- Fixed foot of a robot arm that hangs from a gantry. Datum: centre of the gantry face, z toward the arm, connectors at −x.
- Gantry plate: four M16 threads on a 290 mm square.
- Reducer: face at z = 228, 180 mm across, twelve M12 threads on a 146 mm circle, the first at 15° from +x. An 8 mm pin on the same circle, at +x, sets its angle. A cable pipe with an 88 mm flange sits in its middle. Its grease outlet, 73 mm off the axis toward −x, must reach the outside.
- Stop pin: 38 mm, 168 mm off the axis at 150°, mouth at z = 225. It takes 1,240 J and can press on its seat with 240 MPa.
- Connector plate: 200 mm wide, from z = 28 to 194 at x = −171, with sockets and a battery box reaching inside. Eight M5 screws: at y = ±92, z = 42, 108 and 174, and at y = 0, z = 36 and 186.
- Inside: a harness stay on two M5 screws at x = 96.8, y = −11.5 and −27.5, z = 138, and two M4 earth screws.
- Load: 200 kg hanging, 3.5 kN m tilting, 2.4 kN m turning.
- Metal dust, IP54. 3,000 a year.

The base has to be a stiff, closed housing with room for connectors, so I cast it as a hollow cone in ductile iron, in sand, on its foot and round one core. Ductile iron also bears the 240 MPa under the stop pin, whose seat is 44 mm deep in a boss of its own.

Tilting across a diagonal, one gantry screw carries about 3,500 / 0.41 = 8.5 kN, and with 0.5 kN of the weight 9 kN, which is light for M16. The foot is 22 mm thick, with 18 mm holes and spot faces for the washers. The cone narrows from 340 to 298 mm, and its wall thins from about 24 mm at the foot to 12 mm at the top. Only at +x is it thinner low down: a locating face, milled at x = 157.5 up to z = 104, leaves 11.5 mm at the foot.

The reducer sits in a 4 mm deep seat on a 22 mm roof. Its screws go in from inside, through the open foot. A bead thickens the roof under the grease way, which leads to a plug at the back. Ribs hold the stay and the earth screws. It is machined in two set-ups, and painted with its joint faces masked.

CAD program (build123d, mm):

```python
"""Base."""

import math
from functools import cache
from types import SimpleNamespace as Sizes
from build123d import *

ARM_LENGTH = 790
ELBOW_OFFSET = 250
DRAFT = 1.5
STOCK = 3
LEAD = 0.5
PITCH = {3: 0.5, 4: 0.7, 5: 0.8, 6: 1, 8: 1.25, 10: 1.5, 12: 1.75, 16: 2}
CLEAR = {3: 3.4, 4: 4.5, 5: 5.5, 6: 6.6, 8: 9, 10: 11, 12: 13.5, 16: 18}
SINK = {4: 8, 5: 10, 6: 11, 8: 15, 10: 18, 12: 20, 16: 34}
CLINCH = {5: (6.4, 8.7, 2), 6: (8.7, 11, 4)}  # self-clinching nuts: shank, body, height
REDUCER = {
    "J1": Sizes(carrier=(180, 77), gap=10, sunk=21, case=[(254, 73), (200, 79)], case_bolts=(230, 18, 10), bolts=(146, 12, 12), rings=[(108, 3), (204, 2.5)], bore=66, shaft=(96, 83), spigot=72, gear_bolts=(84, 6, 5),
                cranks=140, discs=126, outlet=(73, 180)),
    "J2": Sizes(carrier=(160, 104), gap=15, sunk=0, case=[(238, 32), (202, 70), (190, 96)], case_bolts=(222, 24, 8), bolts=(122, 12, 12), rings=[(85, 3), (205, 2.5)], bore=42,
                cranks=90, discs=58, outlet=(35, 180)),
    "J3": Sizes(carrier=(150, 56), gap=10, sunk=9, case=[(222, 34), (176, 56)], case_bolts=(202, 12, 8), bolts=(120, 12, 10), rings=[(88, 3), (180, 2.5)], bore=49, shaft=(76, 66), spigot=54, gear_bolts=(66, 6, 4),
                cranks=116, discs=102, outlet=(67.5, 30)),
}
GREASE = Sizes(room=(28, 32), crank=10, way=7, ring=(8, 1.5))  # way: the bore of the grease way from the reducer's outlet, which an O-ring seals
OUTLET_AT = {joint: polar(*r.outlet) for joint, r in REDUCER.items()}
PINION_BEARING = (17, 40, 12)
J4_PINION_BEARING = (17, 47, 14)
HYPOID = {"J4": Sizes(ratio=36, outer=132, inner=100, offset=32, hand=1, head=19, lead=6.5, bearing=J4_PINION_BEARING, mouth=138, shoulder=78, collar=67),
          "J5": Sizes(ratio=36, outer=112, inner=88, offset=25, hand=1, head=15, lead=5.2, bearing=PINION_BEARING, mouth=194, shoulder=68, collar=64),
          "J6": Sizes(ratio=22, outer=75, inner=56, offset=20, hand=-1, head=13, lead=7, bearing=PINION_BEARING, mouth=194, shoulder=68, collar=64)}
BASE = Sizes(side=343, foot=22, holes=290, wide=340, narrow=298, cone=222, neck=264, seat=232, wall=12, roof=206, hole=96, flat=157.5, flat_end=104,
             box=(105, 200), back=-171, meet=113.5, window=(83, 45, 178), blend=8,
             stop_boss=[(-172.2, 45, 12), (-100, 45, 12), (-82, 82, 12), (-126, 118, 20), (-172.2, 118, 12)], outlet=213, earths=[(0, 106), (0, 124)], post=70, stay=138)  # box, back, meet and window belong to the connector box
ARM = Sizes(hubs={"J2": 280, "J3": 236}, sunk={"J2": 10, "J3": 5}, bosses={"J2": -176, "J3": -164}, hub_near=-117, hub_far=-150, near=-119, parting=-133, wall=10, recess=5, floor=-143,
            rows=[(15, 136, -147), (60, 124, -168), (105, 105, -191), (155, 90, -208), (215, 78, -217), (285, 73, -219), (360, 72, -219), (435, 72, -218), (510, 72, -217),
                  (575, 73, -214), (630, 77, -203), (680, 87, -184), (728, 99, -163), (778, 114, -147)],  # along, half width, far side
            core_holes=(260, 430, 600), core_hole=38, buffer=(170, -12), spare=(180, 49),
            land=(215, 580, 45, -222), clips=(240, 555), earth=(229, -31), stay=-205)
STOP_PIN = Sizes(d=38, stem=32, root=2, press=0.05, length=117, sunk=44, mouth=225, reach=168, angle=150)  # J1's; when its stem yields, the foot bears on the iron base with 240 MPa
ELBOW = Sizes(barrel=232, seat=-88, deck=-21, parting=-37, gear_floor=-41, motor_angle=97, rear=78, front=214, half=92, facet=37, under=96,
              neck=[(15, -95, 20), (86, -180, 10), (202, -180, 10), (202, -40, 25), (90, 62, 20), (15, 40, 20)], neck_back=-80,
              tower=(100, 194, 95), pinion_x=157, motor_angle_j4=127, chamber=168, bulkhead=130, cavity=146, bearing=187.5, lid_circle=182, bulkhead_circle=157,
              plate_foot=-8, plate_screws=[(107, -1), (187, -1), (187, 87)], dowels=[(107, 19), (187, 72)],
              ears=[(-104, 95), (-45, -101), (60, 100)], clip=(-138, 72), glass=(155, -278), pad=[(127, -226), (127, -272)], rear_pad=-119, stay_angle=212,
              pockets=([(119, 145), (159, 186)], -204, -158, 6), lug=(6, -131), mark_pad=(196, -341), oil_x=146, vent=20, drain=6, oil_depth=38)
SPINDLE = Sizes(tail=120, head=(132, 215, 227), spigot=(76, 4), bolts=(108, 8, 8), gear_bolts=(70, 12, 5), bore=50)
HUB = Sizes(d=138, top=-55, t=8, spigot=(94, 3), boss=(48, -98), gear_bolts=(58, 10, 5), screws=(75, 107, 155, 205, 253, 285), circle=122)


def polar(r, angle, at=(0, 0)):
    return at[0] + r * math.cos(math.radians(angle)), at[1] + r * math.sin(math.radians(angle))


def ring_of(circle, count, start=0, at=(0, 0)):
    return [polar(circle / 2, start + 360 * k / count, at) for k in range(count)]


def midway(a, b):
    return (a[0] + b[0]) / 2, (a[1] + b[1]) / 2


def grid(w, h, at=(0, 0)):
    return [(at[0] + i * w / 2, at[1] + j * h / 2) for i, j in ((-1, -1), (1, -1), (1, 1), (-1, 1))]


def tan(angle):
    return math.tan(math.radians(angle))


J3_AT = (ARM_LENGTH, 0)
TOWER_FACE = HYPOID["J4"].mouth - ELBOW_OFFSET
PANEL_SCREWS = [(y, z) for y in (-92, 92) for z in (42, 108, 174)] + [(0, 36), (0, 186)]
STOP_PIN_AT = polar(STOP_PIN.reach, STOP_PIN.angle)
CLOCK_AT = {**{j: (r.bolts[0] / 2, 0) for j, r in REDUCER.items()}, "J4": (SPINDLE.bolts[0] / 2, 0), "J5": (-HUB.circle / 2, 0)}
BEND_R = 3
CLIP_STAY = Sizes(t=3.04, base=[(70, -15), (92, -15), (92, 15), (70, 15)], flanges=[((70, 15), (70, -15), [(45, 90.5, 0, 0), (45, 28, 0, 0)])],
                  holes=[(2, 15, 16, CLINCH[6][0]), (0, 83, -8, CLEAR[5]), (0, 83, 8, CLEAR[5])])
BUNDLE = {"J1": 22, "J3": 18, "Wrist": 15, "J4": 13}  # the clips' bores
CLIP_REACH, CLIP_RISE = 8.5, 2.8  # from the bore to the screw, and to the seat


def spot(axis, level, at=(0, 0)):
    return Vector(*{"X": (level, *at), "Y": (at[0], level, at[1]), "Z": (*at, level)}[axis[-1]])


def way_of(name):
    return spot(name, -1 if name[0] == "-" else 1)


def seat(face, at=(0, 0), toward=None):
    """The place at a spot of a face: Z out of the face, X toward another spot."""
    toward = toward or (at[0] + 1, at[1])
    return Location(Plane(spot(*face, at), x_dir=spot(*face, toward) - spot(*face, at), z_dir=way_of(face[0])))


def rounded(corners):
    """The circles (u, v, radius) that round an outline's corners; hollow corners have a negative radius."""
    circles = []
    for before, (u, v, r), after in zip(corners[-1:] + corners, corners, corners[1:] + corners):
        a, b = Vector(u - before[0], v - before[1]).normalized(), Vector(after[0] - u, after[1] - v).normalized()
        r = math.copysign(r, a.cross(b).Z)
        circles.append((u - (a.Y + b.Y) * r / (1 + a.dot(b)), v + (a.X + b.X) * r / (1 + a.dot(b)), r))
    return circles


def oblong(u0, u1, v0, v1, r):
    return rounded([(u0, v0, r), (u1, v0, r), (u1, v1, r), (u0, v1, r)])


def disc(d, at=(0, 0)):
    return [(*at, d / 2)]


def arcs_round(circles, inset=0):
    """Start, middle and end of each arc of the outline that runs round the circles like a belt."""
    circles = [(u, v, r - inset) for u, v, r in circles]
    leave = [math.degrees(math.atan2(b[1] - a[1], b[0] - a[0]) - math.acos((a[2] - b[2]) / math.dist(a[:2], b[:2]))) for a, b in zip(circles, circles[1:] + circles)]
    arcs = []
    for (u, v, r), start, end in zip(circles, leave[-1:] + leave, leave):
        turn = (end - start) % 360 if r > 0 else -((start - end) % 360)
        arcs.append([polar(r, start + turn * f, (u, v)) for f in (0, 0.5, 1)])
    return arcs


def section(axis, level, circles, inset=0):
    with BuildSketch({"X": Plane.YZ.offset(level), "Y": Plane.XZ.offset(-level), "Z": Plane.XY.offset(level)}[axis[-1]]) as sketch:
        if len(circles) == 1:
            with Locations(circles[0][:2]):
                Circle(circles[0][2] - inset)
        else:
            arcs = arcs_round(circles, inset)
            with BuildLine():
                for arc, following in zip(arcs, arcs[1:] + arcs):
                    ThreePointArc(*arc)
                    Line(arc[2], following[0])
            make_face()
    return sketch.sketch.face()


def lofted(axis, *rows, edges=()):
    """A body through rows (level, circles, inset); edges: (level, radius) rounds the edges at that level."""
    with BuildPart() as body:
        loft([section(axis, *row) for row in rows], ruled=True)
        for level, r in edges:
            fillet([e for e in body.edges() if all(abs((e @ t).dot(way_of(axis)) - level) < 0.01 for t in (0, 0.3, 1))], r)
    return body.part


def prism(axis, start, end, circles):
    with BuildPart() as body:
        extrude(section(axis, start, circles), abs(end - start), dir=spot(axis, math.copysign(1, end - start)))
    return body.part


def drafted(circles, low, parting, high, edges=(0, 0), inset=0, draft=DRAFT):
    """An outline drawn along Z to both sides of the parting, with draft and rounded ends."""
    return lofted("Z", *[(z, circles, inset + abs(z - parting) * tan(draft)) for z in sorted({low, min(max(parting, low), high), high})], edges=[(z, r) for z, r in zip((low, high), edges) if r])


def revolved(points):
    with BuildPart() as body:
        with BuildSketch(Plane.XZ):
            with BuildLine():
                Polyline(*points, close=True)
            make_face()
        revolve(axis=Axis.Z)
    return body.part


FEATURES = []


def note(kind, **sizes):
    FEATURES.append(Sizes(kind=kind, **sizes))


def cut(shapes):
    add(shapes, mode=Mode.SUBTRACT)


def milled(name, face, circles, height=2 * STOCK + 2):
    """Clears all that stands on a face inside an outline."""
    note("mill", name=name, face=face, circles=circles, height=height)
    cut(prism(face[0], face[1], face[1] + (height if face[0][0] == "+" else -height), circles))


def bored(name, face, d, depth, at=(0, 0), lead=0, fit=True):
    note("bore", name=name, face=face, d=d, depth=depth, at=at, lead=lead, fit=fit)
    mouth = [(d / 2, -lead), (d / 2 + lead, 0)] if lead else [(d / 2, 0)]
    cut(seat(face, at) * revolved([(0, -depth), (d / 2, -depth), *mouth, (0, 0)]))


def hole_shape(d, depth, above=0, tap=False, through=True):
    points = [(0, above), (d / 2, above), (d / 2, -depth)]
    if tap and not through:
        core, floor = round(d - PITCH[d] + 0.01, 1) / 2, -depth - 2 * PITCH[d]
        return revolved(points + [(core, -depth), (core, floor), (0, floor - core * tan(31))])
    return revolved(points + [(0, -depth if through else -depth - d / 2 * tan(31))])


def drilled(face, spots, d, depth, kind="drill", above=0):
    """kind: drill (through), blind, flat (a counterbore or spot face) or ream."""
    note(kind, face=face, spots=spots, d=d, depth=depth, above=above)
    cut([seat(face, at) * hole_shape(d, depth, above, through=kind != "blind") for at in spots])


def tapped(face, spots, m, depth, through=False):
    note("tap", face=face, spots=spots, d=m, depth=depth, through=through, above=0)
    cut([seat(face, at) * hole_shape(m, depth, 0.5, True, through) for at in spots])


def dowelled(face, spots, d, depth):
    """A blind reamed hole over its drilled pilot."""
    note("dowel", face=face, spots=spots, d=d, depth=depth, above=0)
    r = d / 2 - 0.1
    cut([seat(face, at) * revolved([(0, 0), (d / 2, 0), (d / 2, -depth), (r, -depth), (r, -depth - 1), (0, -depth - 1 - r * tan(31))]) for at in spots])


def legs_of(sheet):
    """Each leg of a bent sheet: where its bend starts, where its flat starts, its width, and its sizes."""
    legs = []
    for a, b, chain in sheet.flanges:
        place, width = Location(Plane(b, x_dir=Vector(a) - Vector(b), z_dir=(0, 0, 1))), math.dist(a, b)
        for angle, length, left, right, *shaped in chain:
            corner = [(width + out, y) for out, y in (*shaped, (right, length))]
            pivot = sheet.t + BEND_R if angle > 0 else -BEND_R
            flat = place * Pos(0, 0, pivot) * Rot(angle, 0, 0) * Pos(0, 0, -pivot)
            legs.append(Sizes(bend=place, flat=flat, pivot=pivot, width=width, angle=angle, corners=[(0, 0), (width, 0), *corner, (-left, length)]))
            place, width = flat * Pos(-left, length), width + left + right
    return legs


def sheet_hole(sheet, k, side=1):
    """The place of a hole, looking out of the sheet's upper (1) or lower (-1) side."""
    leg, x, y, _ = sheet.holes[k]
    return (legs_of(sheet)[leg - 1].flat if leg else Location()) * (Pos(x, y, sheet.t) if side > 0 else Pos(x, y) * Rot(180, 0, 0))


def flat_spot(place, axis="Z"):
    return tuple(round(v, 2) for v, name in zip(place.position, "XYZ") if name != axis)


def foot_screws(sheet, place):
    return [flat_spot(place * sheet_hole(sheet, k)) for k in (1, 2)]


STAYS = {link: axis * Pos(BUNDLE[joint] / 2 + CLIP_RISE, BUNDLE[joint] / 2 + CLIP_REACH) for link, joint, axis in (
    ("base", "J1", seat(("-Z", BASE.stay))), ("upper arm", "J3", seat(("-Z", ARM.stay), J3_AT, (0, 0))), ("elbow", "J3", seat(("+Z", ELBOW.deck), (0, 0), polar(1, ELBOW.stay_angle))))}
STAY_SCREWS = {link: foot_screws(CLIP_STAY, place) for link, place in STAYS.items()}
OUTLETS = {"J1": seat(("-X", -BASE.narrow / 2 - 1), (0, BASE.outlet)), "J2": seat(("-Z", ARM.bosses["J2"]), OUTLET_AT["J2"]), "J3": Pos(*J3_AT) * seat(("-Z", ARM.bosses["J3"]), OUTLET_AT["J3"]),
           "J4": seat(("+X", ELBOW.tower[1] + 0.5), (TOWER_FACE - 12, 54))}


def base_skin():
    b = BASE
    with BuildPart() as skin:
        add(prism("Z", -STOCK, b.foot, disc(2 * b.side)))
        add(lofted("Z", (b.foot - 5, disc(b.wide)), (b.cone, disc(b.narrow)), edges=[(b.cone, 4)]))
        fillet(skin.edges().filter_by_position(Axis.Z, b.foot - 0.01, b.foot + 0.01).sort_by(SortBy.LENGTH)[0], b.blend)
        add(drafted(oblong(-b.side / 2 - 2, b.side / 2, -b.side / 2, b.side / 2, 14), -STOCK, -STOCK, b.seat), mode=Mode.INTERSECT)
        add(drafted(disc(b.neck), b.cone, b.cone, b.seat + STOCK))
        add(drafted(oblong(b.back - 5.8, -60, -b.box[0] - 4, b.box[0] + 4, 12), -STOCK, -STOCK, b.box[1], (0, 4), draft=1.1))
        add(drafted(rounded(b.stop_boss), -STOCK, STOP_PIN.mouth + 2, STOP_PIN.mouth + 2, draft=-1.1))
        with BuildSketch(Plane.YZ.offset(b.neck / 2 + 6)):  # zero mark
            Polygon((0, b.cone - 13), (13, b.cone + 1), (-13, b.cone + 1), align=None)
        extrude(amount=20, mode=Mode.SUBTRACT)
    return skin.part


def base_room():
    b = BASE
    with BuildPart() as room:
        add(lofted("Z", (-STOCK, disc(b.wide - 4 * b.wall)), (b.flat_end, disc(b.wide - 4 * b.wall - 3)), (b.roof, disc(b.narrow - 2 * b.wall + 3)), edges=[(b.roof, 10)]))
        (x, y), (_, other) = STAY_SCREWS["base"]
        for level, outline in ((b.post, [(*b.earths[0], 10), (0, b.narrow / 2, 8)]), (b.stay, [(x, other, 10), (b.narrow / 2, (y + other) / 2, 6), (x, y, 10)])):  # ribs for the earth screws and the stay
            cut(drafted(outline, level - STOCK, level - STOCK, b.roof + 1, draft=-DRAFT))
        cut(drafted([(-b.narrow / 2, 0, 8), (*OUTLET_AT["J1"], 8)], b.roof - 6, b.roof - 6, b.roof + 1, (4, 0), draft=-DRAFT))  # bead under the grease outlet
        add(prism("Z", b.roof, b.seat + STOCK, disc(b.hole)))
        add(prism("X", b.back - 8, -100, PANEL_WINDOW))
    return room.part


@cache
def make_base():
    b, r = BASE, REDUCER["J1"]
    with BuildPart() as base:
        add(base_skin())
        cut(base_room())
        milled("foot", ("-Z", 0), oblong(-195, 190, -190, 190, 26))
        for level, spots, m in ((b.post, b.earths, 4), (b.stay, STAY_SCREWS["base"], 5)):
            drilled(("-Z", level - STOCK), [midway(*spots)], 44, STOCK, "flat", 1)
            tapped(("-Z", level), spots, m, 11)
        drilled(("-Z", b.roof), ring_of(*r.bolts[:2], 15), SINK[12], 2, "flat", 1)
        milled("reducer face", ("+Z", b.seat), disc(b.neck + 6), 10)
        bored("reducer seat", ("+Z", b.seat), r.carrier[0], 4, lead=LEAD)
        drilled(("+Z", b.seat - 4), ring_of(*r.bolts[:2], 15), CLEAR[12], 21)
        dowelled(("+Z", b.seat - 4), [CLOCK_AT["J1"]], 8, 8)
        drilled(("+Z", b.seat - 4), [OUTLET_AT["J1"]], GREASE.way, b.seat - b.outlet, "blind")
        port(OUTLETS["J1"], b.narrow / 2 - r.outlet[0] + 3)
        drilled(("+Z", STOP_PIN.mouth + 2), [STOP_PIN_AT], STOP_PIN.d + 6, 2, "flat", 1)
        bored("stop pin seat", ("+Z", STOP_PIN.mouth), STOP_PIN.d, STOP_PIN.sunk, STOP_PIN_AT, lead=1)
        drilled(("-Z", 0), grid(b.holes, b.holes), CLEAR[16], b.foot)
        drilled(("+Z", b.foot), grid(b.holes, b.holes), SINK[16], 2, "flat", 1)
        milled("locating face", ("-Z", b.flat_end), oblong(b.flat, b.flat + 21, -80, 80, 10), b.flat_end)
        for side, level, height, half in (("+Z", b.meet - 0.5, STOP_PIN.mouth + 3 - b.meet, 140), ("-Z", b.meet + 0.5, b.meet + 0.5, 185)):
            milled("panel face", (side, level), oblong(b.back - 21, b.back, -half, half, 10), height)
        tapped(("-X", b.back), PANEL_SCREWS, 5, 11)
    return base.part


PANEL_WINDOW = oblong(-BASE.window[0], *BASE.window, 8)


def port(place, depth, m=8, thread=11):
    """A way for oil or grease, tapped M6 for a nipple or M8 x 1 for a DIN 906 plug."""
    note("port", place=place, depth=depth, m=m, thread=thread)
    core = (m - 1) / 2
    cut(place * revolved([(0, 1), (m / 2, 1), (m / 2, -thread), (core, -thread), (core, core * tan(31) - depth), (0, -depth)]))


result = make_base()
```
